- Keeps dust out of a USB-C socket and a memory card slot in a small aircraft's tail. It opens by fingernail and must not get lost.
- Datum: x forward, y left, z up. The tail's outer face is at x -54.63 just under the opening and its wall is 1.4 mm thick. From there the face leans forward by 2°, to x -54.4 at z 63, and above that it curves forward with a radius of 8 mm: it lies at x -54.3 to -54.0 at the slots and at -53.8 at the lintel.
- Opening: y ±8, z 58.05 to 66.1, corner radius 1.5.
- Beside it, two slots go through the wall at y ±9.4 to 10.6, z 64.1 to 65.5, for whatever holds the flap.
- Right behind the opening lie the socket, in the middle, and the card, 11 mm wide along the sill below z 60. Neither may be touched. Their board, z 60 to 60.8, ends at x -53 over y ±9.5.
- When open, the flap must come out far enough to bend clear of a plug.
- Opened at every charge, outdoors, -10 to 40 °C. One per aircraft, 150,000 a year.

A hinged door would need a pin, a spring and a catch. One moulding in soft TPE does all three jobs.

The plug is 0.1 mm larger than the opening on every side and grips by its own squeeze. It is hollow with 1.2 mm walls, so it gives easily and leaves the socket free. Its lower wall is cut away over 12 mm for the card. At full depth its side walls would end at x -53, right against the board's edge, and could hold the head off the tail, so their ends are cut back 0.3 mm from z 59.5 to 61.3.

Outside, a 1 mm thick head, 23 mm wide, covers the opening and both slots. A flat back would stand 0.3 to 0.6 mm off the curved tail at the slots, and dust could reach the gaps round the tethers, so the back is filled out to follow the curve.

A notch in its lower edge would not serve a fingernail: cut 0.43 mm into the outer face, it leaves 0.57 mm lying flat on the wall, and the nail finds no edge to pull. Instead the head has a tab on its upper edge, 10 mm wide and 1.5 mm high with a flat back: there the tail curves 1 to 2 mm away, and a nail gets behind.

Two tethers of 1 by 1.2 mm run through the slots. Each ends in a barb standing out 0.8 mm above and below, which must squeeze through once at assembly and then holds. The nose alone enters only 0.6 mm of the wall, so it can't be gripped from inside, and the soft tether buckles when pushed. Each nose therefore runs on in a pull tail, 1 by 1 mm and 15 mm long, which draws the barb through from inside and is cut off afterwards. The flap pulls out about 6 mm to the barbs and bends upward, away from the plug.

The model, in build123d, with the pull tails still on:

```python
"""Port flap. A plug on two barbed tethers: it is pulled out to their barbs and bent upward."""

import math
from build123d import *

CUT = Mode.SUBTRACT


def tan(degrees):
    return math.tan(math.radians(degrees))


def outline(corners, plane=Plane.XY):
    """A closed wire through corners (u, v) or (u, v, radius)."""
    points, turns, edges = [Vector(*c[:2]) for c in corners], [], []
    for k, (p, corner) in enumerate(zip(points, corners)):
        back, on = (points[k - 1] - p).normalized(), (points[(k + 1) % len(points)] - p).normalized()
        half, r = math.radians(back.get_angle(on)) / 2, corner[2] if len(corner) > 2 else 0
        turns.append([p + back * (r / math.tan(half)), p + (back + on).normalized() * (r / math.sin(half) - r), p + on * (r / math.tan(half))] if r else [p])
    for turn, following in zip(turns, turns[1:] + turns[:1]):
        edges += [Edge.make_three_point_arc(*turn)] if len(turn) > 1 else []
        edges.append(Edge.make_line(turn[-1], following[0]))
    return plane * Wire(edges)


def inward(corners):
    """The inward normal of each side."""
    points = [Vector(*c[:2]) for c in corners]
    sides = list(zip(points, points[1:] + points[:1]))
    turn = math.copysign(1, sum(a.cross(b).Z for a, b in sides))
    return [Vector(0, 0, turn).cross((b - a).normalized()) for a, b in sides]


def inset(corners, by):
    """The same outline with its sides moved in by one amount, or by one for each side."""
    normals, by, moved = inward(corners), by if isinstance(by, list) else [by] * len(corners), []
    for k, corner in enumerate(corners):
        m, n = normals[k - 1], normals[k]
        cross = m.cross(n).Z
        if abs(cross) < 0.15:
            shift = (m + n) * ((by[k - 1] + by[k]) / 2 / (1 + m.dot(n)))
        else:
            shift = Vector(by[k - 1] * n.Y - by[k] * m.Y, by[k] * m.X - by[k - 1] * n.X) / cross
        convex = n.dot(Vector(*corners[k - 1][:2]) - Vector(*corner[:2])) > 0
        radius = [max(r - by[k] * (1 if convex else -1), 0.25) for r in corner[2:] if r]
        moved.append((corner[0] + shift.X, corner[1] + shift.Y, *radius))
    return moved


def oblong(x0, x1, y0, y1, r=0):
    return [(x0, y0, r), (x1, y0, r), (x1, y1, r), (x0, y1, r)]


def prism(corners, z0, z1, draft=0.0, plane=Plane.XY):
    """The outline at z0, drawn to z1 and leaning in by the draft."""
    if not draft:
        return Solid.extrude(Face(outline(corners, plane.offset(z0))), plane.z_dir * (z1 - z0))
    return Solid.make_loft([outline(corners, plane.offset(z0)), outline(inset(corners, abs(z1 - z0) * tan(draft)), plane.offset(z1))], True)


def block(x0, x1, y0, y1, z0, z1, draft=0.0, r=0, plane=Plane.XY):
    return prism(oblong(x0, x1, y0, y1, r), z0, z1, draft, plane)


def both(*shapes):
    return [s for shape in shapes for s in (shape, shape.mirror(Plane.XZ))]


SIDE_VIEW = Plane((0, 0, 0), (1, 0, 0), (0, -1, 0))  # (x, z), drawn toward -Y
PORT, PORT_FACE = (8, 58.05, 66.1), -54.63  # half width, sill and lintel of the port opening; the tail's face there
TETHER, FLAP_TRAVEL = (9.5, 10.5, 64.2, 65.4), 6  # section of the flap's two tethers, and how far they let it out

(half, sill, lintel), (y0, y1, z0, z1) = PORT, TETHER
barb = PORT_FACE + 2.4 + FLAP_TRAVEL  # the wall leans in at this height
back = [(PORT_FACE - 0.5, sill), (PORT_FACE - 0.02, sill), (-54.31, 65.13, 8), (-53.27, 67.13), (PORT_FACE - 0.5, 67.13)]  # side view of the head's back, along the tail's curve
with BuildPart() as flap:
    add(block(-y1 - 1, y1 + 1, sill - 0.7, lintel + 0.4, PORT_FACE, PORT_FACE - 1, 10, 2, Plane.YZ))
    add(prism(back, -12, 12, plane=SIDE_VIEW) & block(-y1 - 0.9, y1 + 0.9, sill - 0.6, lintel + 0.3, PORT_FACE - 0.2, -53, r=1.9, plane=Plane.YZ))  # keeps dust from the slots
    add(block(-half - 0.1, half + 0.1, sill - 0.1, lintel + 0.1, PORT_FACE - 0.2, -53, r=1.5, plane=Plane.YZ))
    add([block(-half + 1.1, half - 1.1, sill + 1.1, lintel - 1.1, PORT_FACE + 0.2, -52, r=0.6, plane=Plane.YZ), block(-6, 6, sill - 1, sill + 2, PORT_FACE, -52, plane=Plane.YZ),
         block(-9, 9, 59.5, 61.3, -53.3, -52, plane=Plane.YZ)], mode=CUT)  # clear of socket, card and the board's edge
    add(both(prism([(PORT_FACE - 0.2, z0), (barb, z0), (barb - 0.5, z0 - 0.8), (barb + 2.6, z0 + 0.1), (barb + 17.6, z0 + 0.1), (barb + 17.6, z1 - 0.1), (barb + 2.6, z1 - 0.1),
                    (barb, z1 + 0.8), (barb, z1), (PORT_FACE - 0.2, z1)], -y0, -y1, plane=SIDE_VIEW)))  # the last 15 is a pull tail, cut off after assembly
    add(block(-5, 5, lintel - 1, lintel + 1.9, PORT_FACE, PORT_FACE - 1, 10, 1, Plane.YZ))  # nail tab; the tail curves away behind it

result = flap.part
```
